- The part raises a glass sample cell, 12.5 mm square, to the height of a light beam. The cell stands directly on it.
- Datum: the cell's vertical axis at the top of a flat base plate. The beam is 52 mm up, and the cell's underside must be 15 mm below the beam.
- On top: a 25 mm square cell guide with M4 threads at (-9, -9) and (9, 9).
- Two M4 x 50 countersunk screws come up through the 6 mm base plate at the same points and clamp base, part and guide together.
- Two leaf springs, 6 mm wide and 0.5 mm thick, stand upright on adjacent sides, -x and -y. Their inner faces are 9.5 mm from the axis. M3 x 6 button-head screws hold them, 8.5 and 15 mm up.
- Users lift the holder by this part, so nothing should snag a finger.
- Spilt samples and 70% ethanol reach it; it should reflect little light.
- 600 a year.

The height follows from the beam: 52 - 15 = 37 mm. I cut the part from 25 mm square aluminium bar, to match the guide above, so only the ends need facing to size. Black anodising keeps reflections down and resists wiping with ethanol.

- **Grooves:** 8 mm wide and 3 mm deep on two sides, which puts the spring's seat 9.5 mm from the axis. Leaf and screw head take about 2.2 mm, so both lie below the surface and catch no finger. The grooves run the full height, so a cutter passes straight through and liquid drains out.
- **Spring threads:** M3, 6.5 mm deep, for 5.5 mm of screw. Both pairs are at the same heights. At this depth each hole ends 1.5 mm short of the other's side.
- **Clamping holes:** two of 4.5 mm right through, in opposite corners. There they miss the grooves by 2.75 mm. The screws reach 50 - 6 - 37 = 7 mm into the guide.

The grooves stop 9.5 mm from the axis and the cell reaches only 6.25 mm, so its underside is fully supported.

All outside edges, the grooves' lips included, have a 0.5 mm chamfer, cut before anodising. Left square, the lips of the milled grooves could catch or cut a finger. Below the chamfer the grooves are still 2.5 mm deep, enough for the 2.2 mm of leaf and screw head.

I ask the guide's designer for the same 0.5 mm chamfer on the guide's outside edges. Without it, the guide's square lower edge overhangs this part's chamfer by 0.5 mm, just where fingers lift.

The part in OpenSCAD (millimetres):

```openscad
// Cell pedestal. The cell stands on its top; each spring lies in a groove.
// Heights count from the table under the instrument's feet: the top of the base plate is at z = 96.

$fn = 96;

THICK = 2;
WALL = 3;
PLINTH_LOW = 18;
PAN = PLINTH_LOW + WALL;
DECK = PAN + THICK;
POST_H = 45;
BENCH_T = 8;
AXIS = 72;
BENCH_LOW = DECK + POST_H;
BENCH = BENCH_LOW + BENCH_T;
BEAM = BENCH + AXIS;
BASE_T = 6;
TOWER_W = 25;
BEAM_OVER_FLOOR = 15;
FLOOR = BENCH + THICK;
SEAT_T = 12;
BASE_Z = FLOOR + SEAT_T;
TOWER_Z = BASE_Z + BASE_T;
CELL_Z = BEAM - BEAM_OVER_FLOOR;
TOWER_SCREWS = [[-9, -9], [9, 9]];
WINDOW_W = 8;
LEAF_SCREWS = [104.5, 111];
LEAF_SEAT = 9.5;
CHAMFER = 0.5;  // on all outside edges, the grooves' lips included: users lift the holder here

half = TOWER_W / 2;
tower_h = CELL_Z - TOWER_Z;
eps = 0.01;

// The square bar, chamfered on all its edges.
module bar() {
    hull()
        for (a = [[0, 1, 1], [1, 0, 1], [1, 1, 0]])
            translate([-half, -half, TOWER_Z] + CHAMFER * a)
                cube([TOWER_W, TOWER_W, tower_h] - 2 * CHAMFER * a);
}

// The groove in the -x side, with chamfered lips and the screw holes in its floor.
module leaf_groove() {
    w = WINDOW_W / 2;
    translate([0, 0, TOWER_Z - eps])
        linear_extrude(height = tower_h + 2 * eps)
            polygon([[-LEAF_SEAT, -w], [-half + CHAMFER, -w], [-half - eps, -w - CHAMFER - eps],
                     [-half - eps, w + CHAMFER + eps], [-half + CHAMFER, w], [-LEAF_SEAT, w]]);
    for (z = LEAF_SCREWS)
        translate([-LEAF_SEAT - eps, 0, z])
            rotate([0, 90, 0])
                cylinder(d = 3, h = 6.5 + eps);
}

difference() {
    bar();

    for (a = [0, 90])
        rotate([0, 0, a])
            leaf_groove();

    for (p = TOWER_SCREWS)
        translate([p[0], p[1], TOWER_Z - eps])
            cylinder(d = 4.5, h = tower_h + 2 * eps);
}
```
